One housing on a parking robot's clamp drive fixes the worm shaft lengthwise and must stand a thrust of up to 14 kN either way. Counted along the shaft from the face toward the worm, a grease cover of 64 diameter plugs in by 2 mm, a 36 mm shaft neck passes through, and a flange-type thrust bearing, 75 outside and 28 long with four 6 mm screw holes on a 58 circle, must seat at 20. A milled seat lies 45.5 below the axis and a bridge plate 43 above; 47 is free toward one side, the seat's edge stops the housing 42.6 toward the other, and 200 are needed yearly.

The bearing brings its own flange holes, so it needs only a shallow pilot and a stiff face. The block is milled from S355, 85 wide and 24 thick, with a 75 mm seat 4 deep. The rest of the bearing stands outside, where its screws can be reached.

Four M6 threads run through the 18 mm that remain between this seat and the grease cover's recess. A thrust that pulls the bearing off loads each screw with 14 / 4 = 3.5 kN. The 45 mm bore behind clears the shaft's neck by 4.5 mm, and a 64.6 recess takes the grease cover.

Two M8 threads in the foot and two in the top fasten the block to seat and bridge, so that the thrust cannot tip it. Two hardened 8 mm pull dowels in the foot could hold the thrust by themselves: their M5 threads leave 2 x 30.6 = 61 mm² at the joint, and 14 kN / 61 mm² = 230 MPa in shear.

The model, in FreeCAD:

```python
"""Thrust block. z runs along the shaft, away from the worm, and starts at the face that takes the grease cover; y is up."""

import FreeCAD as App
import Part
from FreeCAD import Vector
from math import cos, radians, sin

Y = Vector(0, 1, 0)
Z = Vector(0, 0, 1)
BOTH = (1, -1)
PLATE, CLEARANCE = 8, 15
BASE_TOP = CLEARANCE + PLATE
SEAT_DEPTH = 1.5
SEAT_Z = BASE_TOP - SEAT_DEPTH
BRIDGE_Z = 110
LEDGE_Z = 53
SECTOR_T = 28
WORM_Z = LEDGE_Z + SECTOR_T / 2
BLOCK_W = 85
BLOCK_T = 24
BLOCK_SCREW_X = 31
BLOCK_DOWEL_X = 15
BLOCK_HOLE_Y = 11
THRUST_BEARING, THRUST_CIRCLE, THRUST_PILOT = (25, 75, 28), 58, 4  # ZKLF2575: it alone locates the shaft, and bears one arm's full thrust
COVER_D = 64
COVER_SEAT = 2
COARSE = {3: 0.5, 4: 0.7, 5: 0.8, 6: 1, 8: 1.25, 10: 1.5, 12: 1.75}


def polar(r, angle, z=0):
    return Vector(r * cos(radians(angle)), r * sin(radians(angle)), z)


def corners(circle, z=0):
    """Four places on a bolt circle, at 45 degrees."""
    return [polar(circle / 2, 45 + 90 * k, z) for k in range(4)]


def tapped(m, at, along, thread, through=False):
    r = m / 2
    if through:
        return at, along, [(0, 0), (r, 0), (r, thread), (0, thread)]
    pitch = COARSE[m]
    core = round(m - pitch + 0.01, 1) / 2
    depth = thread + 3 * pitch
    return at, along, [(0, 0), (r, 0), (r, thread), (core, thread), (core, depth), (0, depth + 0.6 * core)]


def reamed(d, at, along, depth):
    r = d / 2
    sink = round(d) + 1
    return at, along, [(0, 0), (sink / 2, 0), (r, sink / 2 - r), (r, depth), (0, depth + 0.6 * r)]


def turned(profile):
    """A body of revolution about z from (radius, z) corners."""
    points = [Vector(r, 0, z) for r, z in [*profile, profile[0]]]
    return Part.Face(Part.makePolygon(points)).revolve(Vector(0, 0, 0), Z, 360)


def drill(part, holes):
    """Takes tapped, reamed and countersunk holes out of the part being built."""
    cutters = []
    for at, along, profile in holes:
        cutter = turned(profile)
        cutter.Placement = App.Placement(at, App.Rotation(Z, along))
        cutters.append(cutter)
    return part.cut(cutters)


def block(x0, x1, y0, y1, z0, z1):
    return Part.makeBox(x1 - x0, y1 - y0, z1 - z0, Vector(x0, y0, z0))


BLOCK_SPAN = (-BLOCK_W / 2, BLOCK_W / 2, SEAT_Z - WORM_Z, BRIDGE_Z - WORM_Z)
BLOCK_LIP_D, COVER_SEAT_D = 45, COVER_D + 0.6
BLOCK_HOLES = [*(tapped(8, Vector(s * BLOCK_SCREW_X, y, BLOCK_HOLE_Y), way, 16) for s in BOTH for y, way in ((BLOCK_SPAN[2], Y), (BLOCK_SPAN[3], Vector(0, -1, 0)))),
               *(reamed(8.05, Vector(s * BLOCK_DOWEL_X, BLOCK_SPAN[2], BLOCK_HOLE_Y), Y, 12.5) for s in BOTH)]
THRUST_FLOOR = BLOCK_T - THRUST_PILOT
THRUST_BLOCK_HOLES = BLOCK_HOLES + [tapped(6, p, Vector(0, 0, -1), THRUST_FLOOR, through=True) for p in corners(THRUST_CIRCLE, THRUST_FLOOR)]

d = THRUST_BEARING[1]
bore = [(0, 0), (COVER_SEAT_D / 2, 0), (COVER_SEAT_D / 2, COVER_SEAT), (BLOCK_LIP_D / 2, COVER_SEAT), (BLOCK_LIP_D / 2, THRUST_FLOOR),
        (d / 2, THRUST_FLOOR), (d / 2, BLOCK_T - 0.5), (d / 2 + 0.5, BLOCK_T), (0, BLOCK_T)]
housing = block(*BLOCK_SPAN, 0, BLOCK_T).cut(turned(bore))
housing = drill(housing, THRUST_BLOCK_HOLES)

result = housing
Part.show(result)
```
